- Closes an opening in a steel partition. Behind it are 400 V bars that fitters must reach when they connect two halves of a substation.
- The partition is 1.5 mm thick. The opening is 640 mm wide and runs from z = 150 to z = 1570 mm above the foundation.
- Flat sheet is free for 20 mm round the opening, on both faces, and may be drilled.
- It comes off and goes on from one side only, in a narrow room, by one person: at most 15 kg.
- It must not come off without a tool, nor drop while it is being undone.
- Indoors, dry, no load but its own weight.
- Quantity: 120 a year.

A plain plate with screws all round would have to be held up while the last ones come out. This one hangs itself.

Its lower end is a tongue, 630 mm wide, bent back by 45°. It passes through the opening and hooks about 15 mm down behind the lower edge, which then carries the weight. Two 7 mm holes near the top, 427 mm apart, take tapping screws that only keep the plate from tipping out. To remove it, undo two screws, tip and lift.

The face laps the opening by 18 mm at the sides and the top, inside the 20 mm allowed. At 1.5 mm, S235 matches the partition and weighs about 11.6 kg; 2 mm would weigh 15.5 kg, over the limit. It is laser-cut, with a single bend.

The part in build123d (millimetres):

```python
"""Joint hatch."""

from math import atan2, cos, degrees, radians, sin
from build123d import *

SHEET_HOLE = 7
COVER_LAP = 18
PARTITION_T = 1.5
HATCH_W = 640
HATCH_ZS = (150, 1570)
CUT = Mode.SUBTRACT
PLANES = {"x": Plane.YZ, "y": Plane.XZ, "z": Plane.XY}


def polar(r, angle, centre=(0, 0)):
    return centre[0] + r * cos(radians(angle)), centre[1] + r * sin(radians(angle))


def bearing(a, b):
    return degrees(atan2(b[1] - a[1], b[0] - a[0]))


def outline(*points, radius=0):
    with BuildSketch() as sketch:
        Polygon(*points, align=None)
        if radius:
            fillet(sketch.vertices(), radius)
    return sketch.sketch


def rectangle(u0, u1, v0, v1, radius=0):
    return outline((u0, v0), (u1, v0), (u1, v1), (u0, v1), radius=radius)


def circles(d, *centres):
    with BuildSketch() as sketch:
        with Locations(*centres or [(0, 0)]):
            Circle(d / 2)
    return sketch.sketch


def folded(t, *path, r=None):
    """The section of sheet t thick whose middle follows the path, bent at an inside radius r (t if not given), or at one for each bend."""
    radii = r if isinstance(r, list) else [r or t] * len(path)
    headings = [bearing(a, b) for a, b in zip(path, path[1:])]
    turns = [0, *((b - a + 180) % 360 - 180 for a, b in zip(headings, headings[1:])), 0]
    faces = [[polar(side * t / 2 / cos(radians(turn / 2)), heading + turn / 2 + 90, point)
              for point, heading, turn in zip(path, [headings[0], *headings], turns)] for side in (-1, 1)]
    with BuildSketch() as sketch:
        Polygon(*faces[0], *reversed(faces[1]), align=None)
        for side, corners in zip((-1, 1), faces):
            for corner, turn, r in zip(corners[1:-1], turns[1:-1], radii):
                fillet(sketch.vertices().sort_by_distance((*corner, 0))[0], r if side * turn > 0 else r + t)
    return sketch.sketch


def prism(sketch, axis, start, end, mode=Mode.ADD):
    """Extrudes a sketch along x (drawn in y, z), y (in x, z) or z (in x, y)."""
    way = Vector(*(float(axis == name) for name in "xyz"))
    extrude(Pos(way * start) * (PLANES[axis] * sketch), end - start, dir=way, mode=mode)


def drill(axis, d, centres=((0, 0),), start=-5000, end=5000):
    prism(circles(d, *centres), axis, start, end, CUT)


def cover_screws(width, top):
    return [(s * width / 3, top + COVER_LAP / 2) for s in (-1, 1)]


def screwed_cover(width, foot, top, t):
    """It lies before an opening in a sheet whose face is y = 0: its tongue hooks over the lower edge, and two screws hold its top."""
    knee = foot + 2.3 * t
    prism(folded(t, (-t / 2, top), (-t / 2, knee), (COVER_LAP - t / 2, knee - COVER_LAP)), "x", 5 - width / 2, width / 2 - 5)
    prism(rectangle(-width / 2 - COVER_LAP, width / 2 + COVER_LAP, knee + 2 * t, top + COVER_LAP, 5), "y", -t, 0)
    drill("y", SHEET_HOLE, cover_screws(width, top))


with BuildPart() as part:
    screwed_cover(HATCH_W, *HATCH_ZS, PARTITION_T)

result = part.part
```
